- Purpose: the upright that holds a buffer at the end of a carriage's travel on a gantry bridge.
- It stands on a flat steel foot, 70 mm wide and 15 mm thick, and is permanently joined to it. Heights count from the foot's upper face, widths from its centreline.
- Buffer: 50 mm diameter, 45 mm high, with an M10 stud 15 mm long. Its axis lies on the centreline at a height of 37 mm, parallel to the foot.
- Blow: up to 175 J within half the buffer's height, about 16 kN along the buffer's axis.
- Surroundings: dry hall with cardboard dust.
- Yearly need: 80.

A plain rectangular plate, welded on edge to the foot, is enough. It is laser-cut from 20 mm S235, 70 mm wide to match the foot and 65 mm high.

The blow bends it about the weld. With a lever of 37 mm the stress is 16,000 x 37 / (70 x 20² / 6) = 127 MPa, a little over half of yield. At 12 mm thickness it would be 350 MPa and the plate would stay bent.

The 50 mm buffer spans heights of 12 to 62 mm, so the plate backs its whole face and leaves room for the weld below. The M10 thread runs through the 20 mm thickness and takes the full stud. Corners are rounded by 2 mm. Zinc plating after welding protects plate and foot together.

The model, in CadQuery:

```python
"""Y stop. y counts from the foot's underside, so the foot's upper face, where the plate stands, is at y = 15."""

import cadquery as cq

TUBE = 200
SIZE_25_TOTAL = 40  # profile rail 25, square block
RAIL_PAD_T = 10
Y_BUFFER_STUD = 10
PLATE_T = 28
BRIDGE_Y = 1100
BRIDGE_FRONT = BRIDGE_Y - TUBE / 2
Y_STOP_W = 70
Y_STOP_T = 20
Y_STOP_H = 80
Y_FOOT_T = 15
Y_PAD_T = 12
CARRIAGE_BACK = BRIDGE_FRONT - RAIL_PAD_T - SIZE_25_TOTAL
Y_BUFFER_OUT = BRIDGE_FRONT - Y_PAD_T - CARRIAGE_BACK + PLATE_T / 2

radius = 2

result = (
    cq.Workplane("XY", origin=(0, Y_FOOT_T, 0))
    .box(Y_STOP_W, Y_STOP_H - Y_FOOT_T, Y_STOP_T, centered=(True, False, False))
    .edges("|Z")
    .fillet(radius)
    .faces(">Z")
    .workplane(origin=(0, Y_BUFFER_OUT, Y_STOP_T))
    .hole(Y_BUFFER_STUD)
)
```
